- This part holds a bearing's outer ring up against the lip of its housing, under the turntable of a desktop arm.
- Measured from the bearing's axis and underside (z = 0, up positive).
- The outer ring is 58 mm across outside and 51.6 mm inside, and turns with this part.
- A fixed hub of 53.5 mm diameter stands inside, up to z = −0.5. A fixed deck lies at z = −5.5.
- Four M3 screws come down from above on a 68 mm circle, at 0, 90, 180 and 270°. Their tips end at z = −3.5, and this part must take their threads.
- The housing's lower face is at z = +0.25.
- Tilting load 2.4 N·m; room 80 mm diameter.
- Dry, indoors. Quantity: 1,500 a year.

The screws' tips end at z = −3.5, too high to reach nuts below a ring of useful thickness, so the ring itself is tapped. Mild steel 3 mm thick gives six turns of M3, is stronger in the thread than aluminium, and leaves 2.5 mm above the fixed deck. The screws use its full thickness and stand out by 0.5 mm.

It is a flat ring, so it is laser cut and then tapped in a jig.

The bore has to lie between two limits: larger than the 53.5 mm hub, and small enough to reach under the outer ring. At 55 mm it clears the hub by 0.75 mm all round and covers the ring by 1.5 mm. The outside is 78 mm, which leaves 3.5 mm beyond the threads.

CAD program (CadQuery, mm):

```python
"""Bearing retainer. Here z = 0 is its underside, which lies at z = -3 from the bearing's underside."""

import cadquery as cq

OUTER_LAND = 55
HOUSING_D = 76
RETAINER_T = 3
TABLE_PCD = 68

result = (
    cq.Workplane("XY")
    .circle(HOUSING_D / 2 + 1)
    .circle(OUTER_LAND / 2)
    .extrude(RETAINER_T)
    # Round holes
    .cut(
        cq.Workplane("XY")
        .polarArray(TABLE_PCD / 2, 0, 360, 4)
        .circle(3 / 2)
        .extrude(RETAINER_T)
    )
)
```
